The joint drives of an exoskeleton are wired while open. This piece then closes them, and comes off again for repairs. Yearly need: 120. Datum: joint axis on the mounting face, z outward, motor axis at x 150.
- Housing rim at z 44: arcs of radius 49 (joint) and 43 (motor) joined by flats; wall 3.5.
- In each flat, two countersunk M3 holes at z 37.5, 62 and 100 mm from the joint's end of the flat.
- Motor: 80 mm across, rising to z 78. It stays uncovered, to lose its heat.
- Its 3 mm lead comes out at z 51, toward the joint.
- Inside: encoder parts up to z 50 within 34 mm of the joint axis; a 7 mm cable crosses that axis with its centre at z 59.
- No load but knocks from people and furniture.
- It must not show screws on top.

Nothing here carries load, but the shape is sloped, thin and has tabs inside. Nylon powder printing in PA12 makes it without a tool, and 120 a year would not repay a mould.

The cable sets the height. Its top is at z 62.5, so the ceiling is at 63.5 and the 2.5 mm top ends at z 66. Less width is needed higher up, so above a 2 mm upright lip the sides slope in by 19 mm. The top edge is rounded to 4 mm.

The motor passes an 81 mm opening, and the cover ends at x 147, so the far side of the can stays in free air. A gap 8 wide lets the motor lead in.

Four tabs, 12 wide and 6 thick, reach down inside the housing wall with 0.3 mm to spare. Each has a 4 mm hole for a threaded insert at z 37.5, so the screws go in from the sides. A small block ties each tab to the cover's wall.

The process sets that gap. Powder printing holds about 0.3 mm either way over the 86 mm across the tabs. Gaps of 0.1 mm would give 0.2 mm in all, and a cover at the large end would bind in the housing by 0.1 mm. Gaps of 0.3 mm give 0.6 mm, which leaves the largest cover 0.3 mm; the screws then draw the tabs to the wall.

The part in build123d (millimetres):

```python
"""Drive cover."""

import math
from build123d import *

def polar(radius, angle, x=0):
    return (x + radius * math.cos(math.radians(angle)), radius * math.sin(math.radians(angle)))


CENTRES = 150
OUTPUT_R = 49
MOTOR_R = 43
BAND = 44
WALL = 3.5
TAPER = math.degrees(math.asin((OUTPUT_R - MOTOR_R) / CENTRES))
COVER_TOP, COVER_LIP, COVER_INSET, COVER_WALL, COVER_END = 66, 2, 19, 2.5, 147
COVER_SCREWS_ALONG, COVER_SCREW_Z, COVER_TAB = (62, 100), 37.5, (12, 6)
COVER_GAP = 0.3  # between each tab and the housing wall, for the spread of powder printing
CAN_R = 40
CAN_LEAD_Z = 51
UP = (0, 0, 1)
BASE = (Align.CENTER, Align.CENTER, Align.MIN)


def facing(at, way):
    return Plane(origin=at, z_dir=way).location


def rounds(points, d, low, high, mode=Mode.ADD):
    with Locations(*[(x, y, low) for x, y in points]):
        Cylinder(d / 2, high - low, align=BASE, mode=mode)


def holes(points, d, low, high):
    rounds(points, d, low, high, Mode.SUBTRACT)


def cross_holes(mouths, d, deep):
    """mouths: (point, the way into the material)."""
    with Locations(*[facing(at, way) for at, way in mouths]):
        Cylinder(d / 2, deep, align=BASE, mode=Mode.SUBTRACT)


def slab(long, wide, low, high, r=0, x=0, y=0, mode=Mode.ADD):
    with BuildSketch(Plane.XY.offset(low)) as plan:
        with Locations((x, y)):
            RectangleRounded(long, wide, r) if r else Rectangle(long, wide)
    extrude(plan.sketch, high - low, mode=mode)


def pocket(long, wide, low, high, r=0, x=0, y=0):
    slab(long, wide, low, high, r, x, y, Mode.SUBTRACT)


def drive_outline(inset, z, big=OUTPUT_R, small=MOTOR_R):
    big, small, angle = big - inset, small - inset, 90 - math.degrees(math.asin((big - small) / CENTRES))
    with BuildSketch(Plane.XY.offset(z)) as plan:
        with BuildLine():
            ThreePointArc(polar(big, angle), (-big, 0), polar(big, -angle))
            Line(polar(big, -angle), polar(small, -angle, CENTRES))
            ThreePointArc(polar(small, -angle, CENTRES), (CENTRES + small, 0), polar(small, angle, CENTRES))
            Line(polar(small, angle, CENTRES), polar(big, angle))
        make_face()
    return plan.sketch


def on_flank(along, side, depth, z):
    """A point depth inside the flat flank of the drive, and the way inward."""
    out, run = Vector(*polar(1, side * (90 - TAPER))), Vector(*polar(1, -side * TAPER))
    return tuple(out * (OUTPUT_R - depth) + run * along + Vector(0, 0, z)), tuple(-out)


def cover_screws(depth):
    return [on_flank(along, side, depth, COVER_SCREW_Z) for side in (1, -1) for along in COVER_SCREWS_ALONG]


slant = COVER_WALL * math.hypot(1, COVER_INSET / (COVER_TOP - BAND - COVER_LIP)) + 0.5
with BuildPart() as room:
    loft([drive_outline(slant, BAND), drive_outline(slant, BAND + COVER_LIP), drive_outline(slant + COVER_INSET - 2.5, COVER_TOP - COVER_WALL)], ruled=True)
    holes([(CENTRES, 0)], 2 * CAN_R + 1 + 2 * COVER_WALL, BAND, COVER_TOP)
    pocket(CENTRES, CENTRES, BAND, COVER_TOP, 0, COVER_END - 16 + CENTRES / 2)
with BuildPart() as part:
    loft([drive_outline(0, BAND), drive_outline(0, BAND + COVER_LIP), drive_outline(COVER_INSET, COVER_TOP)], ruled=True)
    fillet(part.edges().group_by(Axis.Z)[-1], 4)
    holes([(CENTRES, 0)], 2 * CAN_R + 1, BAND, COVER_TOP)
    pocket(CENTRES, CENTRES, BAND, COVER_TOP, 0, COVER_END + CENTRES / 2)
    add(room.part, mode=Mode.SUBTRACT)
    pocket(12, 8, BAND, CAN_LEAD_Z + 4, 0, CENTRES - CAN_R - 2)  # motor leads
    for at, way in cover_screws(WALL + COVER_GAP):
        with BuildSketch(Plane(origin=at, x_dir=UP, z_dir=way)):
            with Locations((2, 0)):
                RectangleRounded(16, COVER_TAB[0], 2)
        extrude(amount=COVER_TAB[1])
        with Locations(Plane(origin=at, x_dir=UP, z_dir=way) * Pos(11.5, 0, 1)):
            Box(3, COVER_TAB[0], COVER_TAB[1] - 1, align=BASE)
    cross_holes(cover_screws(WALL + COVER_GAP), 4, COVER_TAB[1])

result = part.part
```
